- Caps a stack of thin conical discs in a milk centrifuge. Cream stays under it; skim milk passes round its edge and back inward above it.
- Datum: the shoulder of the cream neck that is joined to it. Below the shoulder the neck is 25.6 mm across; the shoulder itself is 26.8.
- Uppermost thin disc: a 45° cone that falls outward, 82 mm across. Its upper face lies 18.9 mm below the datum at radius 33. A gap of 0.4 mm must stay above it, held by pips at that radius.
- Three round ribs, 1.5 mm thick, lie on top and press down with about 75 N together.
- The bowl's wall around it has an inner radius of 45.7 mm up to 29.8 mm below the datum. From there it curves inward, with a 5 mm radius, into a 45° cone that bears on the ribs.
- 8,340 rpm, warm milk, daily washing.
- 1,500 a year.

Only milk that has given up its fat should get round the edge, so the disc must reach past the stack. At 87.1 mm across it overhangs the thin discs by 2.6 mm all round, and still leaves about 1.5 mm to the curve of the bowl's wall for the skim milk.

It is spun from 0.8 mm stainless 304. Speed doesn't decide the gauge: at the edge the speed stress is ρv² = 7,900 × 38² = 11 MPa at any thickness. The stiffness spreads the push of three ribs over the ring of pips, and gives the welds something to hold.

The cone follows the discs at 45°. Near the neck it bends, with a 2 mm radius, into a narrow flat at radius 15.5. The neck's shoulder sits on this flat and its spigot fits the 25.7 mm hole, so the two are centred before they are welded. One even wall without other holes or steps is also easy to wash.

CAD program (CadQuery, mm):

```python
"""Top disc, placed as in the bowl: z = 0 lies 68.95 mm below the neck's shoulder."""

from math import pi, sqrt, tan
import cadquery as cq

DISCS = 24
DISC_T = 0.4
DISC_GAP = 0.4
DISC_CONE = 56.5
DISC_PITCH = (DISC_T + DISC_GAP) * sqrt(2)
TOP_T = 0.8
TOP_FLAT = 15.5
TOP_R = 43
TOP_CONE = DISC_CONE + DISCS * DISC_PITCH

TOP_Z = TOP_CONE - TOP_FLAT
NECK_SPIGOT = 12.8
BEND = 2  # underside radius between the cone and the flat

# Centre of the bend, shared by the underside and the top
bend_r = TOP_FLAT - BEND * tan(pi / 8)
bend_z = TOP_Z - BEND
s = sqrt(0.5)
inner = BEND * s
outer = (BEND + TOP_T) * s

result = (
    cq.Workplane("XZ")
    # underside
    .moveTo(TOP_R, TOP_CONE - TOP_R)
    .lineTo(bend_r + inner, bend_z + inner)
    .tangentArcPoint((bend_r, TOP_Z), relative=False)
    .lineTo(NECK_SPIGOT + 0.05, TOP_Z)
    # top
    .lineTo(NECK_SPIGOT + 0.05, TOP_Z + TOP_T)
    .lineTo(bend_r, TOP_Z + TOP_T)
    .tangentArcPoint((bend_r + outer, bend_z + outer), relative=False)
    .lineTo(TOP_R + TOP_T * s, TOP_CONE - TOP_R + TOP_T * s)
    .close()
    .revolve(360, (0, 0), (0, 1))
)
```
